We need the middle gear of three in the robot's wrist. It passes the twist drive from a 25-tooth gear, 33.5 mm away, to a 36-tooth gear, 39 mm away on nearly the opposite side. Both are module 1 spur gears with a 20° pressure angle.

From the gear room's floor, both neighbours' teeth lie between 1 and 7 mm. The gear runs on a ball bearing, 8 x 16 x 5 mm, which sits between 2 and 7 mm. The room round it is a 46 mm wide slot. Each mesh pushes with about 56 N at peak, in both directions of turning, at up to 1350 rpm in grease. Backlash shows at the torch, so keep it small. 600 a year.

The centre distances settle the teeth: 2 × 33.5 − 25 = 42, and 2 × 39 − 36 gives 42 again. The tips are at 44 mm, 1 mm clear of the slot's walls.

The face is 6 mm, the full width of its neighbours. At 56 N that is only about 25 MPa in the tooth root, so wear decides the material and not strength. I hob the teeth in 16MnCr5 and case harden them, with just 0.05 mm taken off for backlash.

The bearing's outer ring presses into a 15.994 mm seat, 5 mm deep, ground after hardening. A 1 mm shoulder with a 14 mm bore stops it, which touches the outer ring and stays clear of the inner one. That shoulder also puts the gear's lower face 1 mm above the floor. The web is left solid: there is too little metal in it to be worth removing.

The model, in CadQuery:

```python
"""Idler gear. z = 0 is its lower face, 1 mm above the gear room's floor, and z points away from the floor."""

import math
import cadquery as cq

RING_FIT = 0.006


def polar(radius, angle):
    return (radius * math.cos(math.radians(angle)), radius * math.sin(math.radians(angle)))


WRIST_MODULE = 1
IDLER_TEETH = 42
WRIST_GEAR_FACE = 6
CHAMFER = 0.3
BACKLASH = 0.05  # taken off the teeth of each gear


def cut_teeth(blank, module, teeth, face):
    """Cuts involute gaps of 20 degrees into the blank; a tooth stands on +x."""
    pitch, pressure = module * teeth / 2, math.radians(20)
    base, root, tip = pitch * math.cos(pressure), pitch - 1.25 * module, pitch + 1.1 * module
    involute = lambda r: math.tan(math.acos(base / r)) - math.acos(base / r)
    gap = lambda r: math.degrees((math.pi / 2 + BACKLASH / module) / teeth - involute(pitch) + involute(max(r, base)))
    foot = root + 0.3 * module
    middle = (foot + tip) / 2
    cutter = (
        cq.Workplane("XY")
        .moveTo(*polar(foot, -gap(foot)))
        .threePointArc(polar(middle, -gap(middle)), polar(tip, -gap(tip)))
        .lineTo(*polar(tip, gap(tip)))
        .threePointArc(polar(middle, gap(middle)), polar(foot, gap(foot)))
        .threePointArc((root, 0), polar(foot, -gap(foot)))
        .close()
        .extrude(face)
        .val()
    )
    gaps = (
        cq.Workplane("XY")
        .polarArray(0, 180 / teeth, 360, teeth)
        .eachpoint(lambda loc: cutter.moved(loc))
    )
    return blank.cut(gaps)


outside = WRIST_MODULE * (IDLER_TEETH + 2) / 2
bore = 14 / 2
seat = (16 - RING_FIT) / 2
shoulder = 1

# corners (radius, z)
profile = [
    (outside - CHAMFER, 0),
    (outside, CHAMFER),
    (outside, WRIST_GEAR_FACE - CHAMFER),
    (outside - CHAMFER, WRIST_GEAR_FACE),
    (seat + CHAMFER, WRIST_GEAR_FACE),
    (seat, WRIST_GEAR_FACE - CHAMFER),
    (seat, shoulder),
    (bore + CHAMFER, shoulder),
    (bore, shoulder - CHAMFER),
    (bore, CHAMFER),
    (bore + CHAMFER, 0),
]
blank = cq.Workplane("XZ").polyline(profile).close().revolve(360, (0, 0), (0, 1))

result = cut_teeth(blank, WRIST_MODULE, IDLER_TEETH, WRIST_GEAR_FACE)
```
